A battery pack has to hang under a deck in the robot's hull and come out downward when the floor is off. There are two packs a robot, so 10 holders a year.

The pack is 112 mm wide, 127 long and 62 high, and weighs 1.4 kg. Its plug sits in the middle of one short end, 24 mm across and 31 mm above the pack's underside, and must stay free.

Measure from the deck's underside, above the pack's centre. M4 nuts in the deck stand at ±67 across and ±33 along. A foam pad 6 mm thick is stuck to the deck over the pack and should end up 4 mm thick. The floor's inside is 74.5 mm down, but 69 from 64 mm along toward the hull's end, and the end wall begins at 66. From 21 mm down, electrical units on the hull's sides come in to 75 mm from the centre.

The robot bumps over rock: allow 70 N on the pack in any direction.

The pack needs a floor, two sides and something at the ends, which one piece of sheet can give. I laser-cut it from 1.5 mm 5052 and bend it into a hat shape; at ten a year a brake is all the tooling it needs.

The depth sets the foam's squeeze: 4 of pad, 62 of pack and 1.5 of sheet make 67.5 mm. When the flanges meet the deck, the pad is pressed from 6 to 4 mm and the pack cannot rattle. Seven millimetres are left to the floor, and at least 1.5 at its raised end.

The sides stand 0.5 mm off the pack and are 84 mm long, which covers both screw rows and leaves the pack's ends in reach. The flanges spread to ±74 with four 4.5 mm holes; 70 N over four M4 screws is under 18 N each.

At each end a tab 40 mm wide and 13 high stops the pack from sliding. It ends below the plug, whose lower edge is 20.5 mm up.

The part in build123d (millimetres):

```python
"""Battery cradle. Its underside lies on z = 0; a tab at each end keeps the pack from sliding."""

import math
from build123d import *

DOWN = (Align.CENTER, Align.CENTER, Align.MAX)
BOTH = (1, -1)
CLEAR = {2.5: 2.9, 3: 3.4, 4: 4.5}
BATTERY = (112, 127, 62)
PAD_GAP = 4
CRADLE_T, CRADLE_L, CRADLE_X, CRADLE_PLAY, CRADLE_TAB = 1.5, 84, 74, 0.5, (40, 13)
CRADLE_SCREWS = [(e * 67, k * 33) for e in BOTH for k in BOTH]


def both_ends(points):
    """A closed outline from the corners of its +u end, listed upward."""
    return [*points, *[(-u, v) for u, v in reversed(points)]]


def bore(d, depth):
    """Cuts a round hole down from each current place."""
    Cylinder(d / 2, depth, align=DOWN, mode=Mode.SUBTRACT)


def at_height(points, z):
    return [(x, y, z) for x, y in points]


CRADLE_DEEP = PAD_GAP + BATTERY[2] + CRADLE_T
CRADLE_HALF = [size / 2 + CRADLE_PLAY + CRADLE_T for size in BATTERY[:2]]

t, (x, y) = CRADLE_T, CRADLE_HALF
with BuildPart() as cradle:
    with BuildSketch(Plane.XZ) as hat:
        Polygon(*both_ends([(x, 0), (x, CRADLE_DEEP - t), (CRADLE_X, CRADLE_DEEP - t), (CRADLE_X, CRADLE_DEEP), (x - t, CRADLE_DEEP), (x - t, t)]), align=None)
        for radius, corners in ((2 * t, [(x, 0), (x - t, CRADLE_DEEP)]), (t, [(x - t, t), (x, CRADLE_DEEP - t)])):
            fillet([v for v in hat.vertices() if any(math.dist((abs(v.X), v.Y), c) < 0.01 for c in corners)], radius)
    extrude(amount=CRADLE_L / 2, both=True)
    with BuildSketch(Plane.YZ):
        RectangleRounded(2 * y, 4 * CRADLE_TAB[1], 2 * t, align=(Align.CENTER, Align.MIN))
        with Locations((0, t)):
            RectangleRounded(2 * (y - t), 4 * CRADLE_TAB[1], t, align=(Align.CENTER, Align.MIN), mode=Mode.SUBTRACT)
        Rectangle(2 * y, CRADLE_TAB[1], align=(Align.CENTER, Align.MIN), mode=Mode.INTERSECT)
    extrude(amount=CRADLE_TAB[0] / 2, both=True)
    with Locations(*at_height(CRADLE_SCREWS, CRADLE_DEEP)):
        bore(CLEAR[4], t)

result = cradle.part
```
